The front body shell of a delivery robot stands off its inner frame. This piece fills the space at one of the shell's four fixing points, the lower left one. Make 50 a year.

Datum: the outer face of the frame's upright post, at the middle of a 7 mm hole through it; x outward, y to the rear, in mm.

- Post: 20 wide, flat but for a 6 slot down its middle. The hole is reached from inside the cargo compartment.
- Shell: 4 mm ABS, painted outside. Its inside lies at about x 27 on the hole's axis, at 31 where y is 15 and at 22 where y is −15. It hardly changes with height.
- The shell must come off for service, with no fastener visible from outside.
- Formed shells vary by up to 1 mm in place.
- Load: 100 N, pushing or pulling on the shell at this point.

No screw may pass through the painted shell, so the block is bonded to its inside and screwed from the cargo side. Its outer face copies the shell's slant with a bond line of about 1 mm, while its inner face is flat and bears on the post. Such a wedge is quickest to print in PA12.

The block is 30 × 30 mm. Over the bond's 900 mm² a pull of 100 N is only 0.11 MPa, which leaves reserve for peeling at the edges.

A 6.4 mm hole, 11 mm deep, takes a melted-in M5 brass insert, so the shell can be taken off again and again without wearing a plastic thread. A 6 mm hole would be 0.4 mm too narrow for the usual M5 insert; if the insert's maker gives another size than 6.4 mm, the hole follows it. An M5 screw in the post's 7 mm hole can shift 1 mm to any side, which takes up the shell's scatter along the post's face. Scatter in x is left to the bond: a fixture holds the block where the post will, while the shell is bedded on it in gap-filling adhesive. A bond line of only 0.05 mm would serve only a shell that lies too far out: one that lies 1 mm too far in would overlap the block by 0.95 mm. The block's outer face is therefore set back by 1 mm more. This makes the bond line about 1 mm, and from 0.05 to 2.05 mm over the whole scatter, so the adhesive must be one that fills 2 mm. The hole is blind, so no screw can reach the shell and mark its paint.

CAD program (FreeCAD, mm):

```python
"""Front lower left block, drawn where it stands in the robot.

The origin is on the floor under the robot's middle; x is to its left, y to the rear, z up. The brief's datum is at (180, -190, 462.5).
"""

import math
import FreeCAD as App
import Part
from FreeCAD import Vector

WALL = 4  # formed shells
SEAM_Y = -35  # where the front and rear shells meet, behind the side ovals
BODY_HALF = 222
BODY_TOP = 990
BODY_WIDEST = 640
BODY_KEEL = 324
BELLY_DEPTH = 270
FLARE, FLARE_RUN = 0.026, 290  # draft toward the seam
FACE_HALF, FACE_MID, FACE_TOP, FACE_CHIN, FACE_FULL = 193, 757, 935, 622, 3.1  # the black window as it shows
FACE_Y, FACE_NOSE, FACE_R = -344, 660, 1100  # the face is a cylinder about x, foremost at FACE_NOSE
RIM, BROW_RISE, BROW_HALF, CHIN_BLEND = 9, 34, 122, 30
GLUE = 0.05  # the thinnest bond line
SHELL_SCATTER = 1  # formed shells vary by so much in place
INSERT_HOLE = 6.4  # for a melted-in M5 insert
FLOOR_Z = 370
FLOOR_T = 5
ROOF_Z = 860
FLOOR_TOP = FLOOR_Z + FLOOR_T
PROFILE = 20
UPRIGHT_X = 170
UPRIGHT_Y = -190
LINER_MID = (FLOOR_TOP + ROOF_Z) / 2
SHELL_FIX = 155


def ease(t):
    t = min(max(t, 0), 1)
    return t * t * (3 - 2 * t)


def spaced(points, count):
    """count + 1 points at even steps along a fine polyline."""
    run = [0]
    for a, b in zip(points, points[1:]):
        run.append(run[-1] + math.dist(a, b))
    out, i = [], 1
    for k in range(count + 1):
        s = run[-1] * k / count
        while i < len(run) - 1 and run[i] <= s:
            i += 1
        t = (s - run[i - 1]) / (run[i] - run[i - 1])
        out.append(tuple(a + (b - a) * t for a, b in zip(points[i - 1], points[i])))
    return out


def face_y(z):
    return FACE_Y + FACE_R - math.sqrt(FACE_R ** 2 - (z - FACE_NOSE) ** 2)


def room_left(x, z):
    """1 in the middle of the body's outline at the seam, 0 on it and outside."""
    if z > BODY_WIDEST:
        high = ((z - BODY_WIDEST) / (BODY_TOP - BODY_WIDEST)) ** 2.6
    else:
        high = ((BODY_WIDEST - z) / (BODY_WIDEST - BODY_KEEL)) ** 8
    return max(1 - (abs(x) / BODY_HALF) ** (3.4 - 0.8 * ease((z - 500) / 400)) - high, 0)


def hood(x, z):
    """Under 1 inside the mouth of the hood that carries the face and the brow."""
    if z > FACE_MID:
        high = FACE_TOP - FACE_MID + BROW_RISE * math.exp(-(abs(x) / BROW_HALF) ** 3)
    else:
        high = FACE_MID - FACE_CHIN
    return ((abs(x) / (FACE_HALF + RIM)) ** FACE_FULL + (abs(z - FACE_MID) / (high + RIM)) ** FACE_FULL) ** (1 / FACE_FULL)


def front_depth(x, z):
    """How far the front stands from the seam: a full belly, and the hood growing out of it."""
    left, out = room_left(x, z), (hood(x, z) - 1) * 150
    if not left:
        return 0
    belly, mouth = BELLY_DEPTH * left ** (1 / 3.2), SEAM_Y - face_y(z)
    return belly + (mouth - belly) * math.exp(-out / CHIN_BLEND) * (left / (left + out / 400)) ** (1 / 3)


def flare(y):
    return 1 + FLARE * max(1 - abs(y - SEAM_Y) / FLARE_RUN, 0) ** 1.5


def edge_of(inside, x, z, way, far=600.0):
    """Where a ray from x, z leaves a region."""
    near = 0.0
    for _ in range(28):
        r = (near + far) / 2
        if inside(x + r * way[0], z + r * way[1]):
            near = r
        else:
            far = r
    return x + near * way[0], z + near * way[1]


def bezier(pulls, count):
    n = len(pulls) - 1
    out = []
    for k in range(count + 1):
        t = k / count
        point = Vector()
        for i, p in enumerate(pulls):
            point = point + p * (math.comb(n, i) * t ** i * (1 - t) ** (n - i))
        out.append((point.x, point.y, point.z))
    return out


def nose(band):
    """The round end that closes the hood on the forming tool; it is trimmed away."""
    mouth = Vector(*band[0])
    way = (mouth - Vector(*band[1])).normalize()

    def inward(u):
        z = FACE_MID + (mouth.z - FACE_MID) * u
        return Vector(mouth.x * u, face_y(z) - 30, z)

    return bezier([inward(0.03), inward(0.8), mouth + way * 36, mouth], 60)[:-1]


def body_net():
    """Ribs from the middle of the front out to the seam."""
    ribs = []
    seam = [edge_of(room_left, 0, FACE_MID, (math.sin(k * math.pi / 360), -math.cos(k * math.pi / 360))) for k in range(721)]
    for ex, ez in spaced(seam, 72)[:-1]:
        first = edge_of(lambda u, _: hood(ex * u, FACE_MID + (ez - FACE_MID) * u) < 1, 0, 0, (1, 0), 1)[0]
        band = []
        for k in range(200):
            u = first + (1 - first) * (1 - (1 - k / 200) ** 3)
            x, z = ex * u, FACE_MID + (ez - FACE_MID) * u
            band.append((x, SEAM_Y - front_depth(x, z), z))
        band.append((ex, SEAM_Y, ez))
        band = [(x * flare(y), y, BODY_WIDEST + (z - BODY_WIDEST) * flare(y)) for x, y, z in band]
        ribs.append(spaced(nose(band) + band, 40))
    return ribs


def normals(ribs, pull):
    """Outward normals of a net; along the rim they lie square to the pull."""
    out, last = [], len(ribs[0]) - 1
    for i, rib in enumerate(ribs):
        ahead, behind = ribs[(i + 1) % len(ribs)], ribs[i - 1]
        row = []
        for k in range(last + 1):
            along = Vector(*rib[min(k + 1, last)]) - Vector(*rib[max(k - 1, 0)])
            across = Vector(*ahead[k]) - Vector(*behind[k])
            row.append(along.cross(across).normalize())
        out.append(row)
    sign = math.copysign(1, out[0][0].dot(pull))
    pole = sum((rib[0] for rib in out), Vector()).normalize() * sign
    return [[pole, *(n * sign for n in rib[1:-1]), (rib[-1] - pull * rib[-1].dot(pull)).normalize() * sign] for rib in out]


def skin(ribs, pull, offset):
    """The solid under a net, with its surface moved out by offset. An inner one runs 1 past the rim."""
    ways = normals(ribs, pull)
    moved = [[Vector(*p) + n * offset for p, n in zip(*pair)] for pair in zip(ribs, ways)]
    pole = ways[0][0]
    level = sum(rib[0].dot(pole) for rib in moved) / len(moved)
    for rib in moved:
        rib[0] = rib[0] + pole * (level - rib[0].dot(pole))
        if offset < 0:
            rib[-1] = rib[-1] - pull
    rings = []
    for ring in zip(*moved):
        curve = Part.BSplineCurve()
        curve.interpolate(Points=list(ring), PeriodicFlag=True, Parameters=[float(k) for k in range(len(ring) + 1)])
        rings.append(Part.Wire([curve.toShape()]))
    return Part.makeLoft(rings, True, False, False, 8)


def shell_block(y, z):
    """Bonded inside a shell, it bears on an upright."""
    x = UPRIGHT_X + PROFILE / 2
    block = Part.makeBox(240 - x, 30, 30, Vector(x, y - 15, z - 15))
    block = block.common(skin(body_net(), Vector(0, -1, 0), -WALL - GLUE - SHELL_SCATTER))
    return block.cut(Part.makeCylinder(INSERT_HOLE / 2, 11, Vector(x, y, z), Vector(1, 0, 0)))


LOW_BLOCK = LINER_MID - SHELL_FIX

result = shell_block(UPRIGHT_Y, LOW_BLOCK)
Part.show(result)
```
